The wrist of a robot swings on a stub at each side of the arm's end, and this part is that stub. Measured outwards from the arm's middle, the arm's face is at 80 mm, with a 35 mm bore 20 mm deep and an M24 x 2 thread behind it; a taper roller bearing (35 mm bore, 18.25 mm wide) starts at 94 mm, a lip seal for a 45 mm shaft runs just inside it, and an M35 x 1.5 lock nut 8 mm wide sets the bearing. The stub goes in from outside, through the wrist's 62 mm bore, and can be gripped only at its outer end; it bears 5 kN, and 600 are needed a year.

Going inwards, the stub has an M35 x 1.5 thread for the nut, a 35.015 mm journal that grips the bearing's cone, a 45 mm collar, a 34.96 mm pilot and an M24 x 2 thread. The thread only pulls; the pilot centres the stub and takes the side load.

The collar does two jobs. It seats on the arm's face, and the seal runs on it. It is no shoulder for the bearing: the cup rests in the wrist at 94 mm, where the collar ends, but the 17 mm cone begins 1.25 mm further out, and the nut sets the bearing by pressing the cone into the cup. At 45 mm the collar passes through the wrist's bore.

The load acts at the bearing's pressure centre, 15 mm from the cup's back and so about 29 mm outside the arm's face. At that face, 5 kN bends the 35 mm section with 34 MPa, which heat-treated 42CrMo4 bears easily.

With only the outer end in reach, a 17 mm hexagon socket, 16 mm deep, turns the stub home. It is turned from bar in two chuckings and the socket is broached. The seats are ground in one holding, so that bearing and pilot share one axis.

The part in CadQuery (millimetres):

```python
"""Wrist shaft."""

import math
import cadquery as cq

LEAD = 1
RING_FIT = 0.015
SLIP = 0.04  # clearance of pilots, off the shaft
NOSE_OUT = 80
WRIST_BEARING_BORE = 35
WRIST_CUP_Y = 94
DRILL_POINT = 140


def stud(d, pitch, tip, shoulder):
    """A threaded end with its chamfer and relief, from the tip to the shoulder."""
    way, root = math.copysign(1, shoulder - tip), d - 1.7 * pitch
    return [(0, tip), (d - 2 * pitch, tip), (d, tip + way * pitch), (d, shoulder - way * 2.5 * pitch), (root, shoulder - way * 2.5 * pitch), (root, shoulder)]


def journal(d, start, end):
    """A seat from its shoulder to its lead-in."""
    return [(d, start), (d, end - math.copysign(LEAD, end - start)), (d - 2 * LEAD, end)]


SHAFT_KEY, SHAFT_SOCKET = 17, 16

end = 122
profile = [
    *stud(24, 2, 34, 60.5),
    *journal(WRIST_BEARING_BORE - SLIP, NOSE_OUT, 60.5)[::-1],
    *journal(45, NOSE_OUT, WRIST_CUP_Y),
    *journal(WRIST_BEARING_BORE + RING_FIT, WRIST_CUP_Y, end),
    (0, end),
]
shaft = (
    cq.Workplane("XZ")
    .polyline([(d / 2, z) for d, z in profile])
    .close()
    .revolve(360, (0, 0), (0, 1))
)

drill_end = end - SHAFT_SOCKET - 3
drill_tip = drill_end - SHAFT_KEY / 2 / math.tan(math.radians(DRILL_POINT / 2))
drill = (
    cq.Workplane("XZ")
    .polyline([(0, end), (SHAFT_KEY / 2, end), (SHAFT_KEY / 2, drill_end), (0, drill_tip)])
    .close()
    .revolve(360, (0, 0), (0, 1))
)
hex_socket = (
    cq.Workplane("XY", origin=(0, 0, end))
    .polygon(6, (SHAFT_KEY + 0.1) / math.cos(math.pi / 6))
    .extrude(-SHAFT_SOCKET)
)

result = shaft.cut(drill).cut(hex_socket)
```
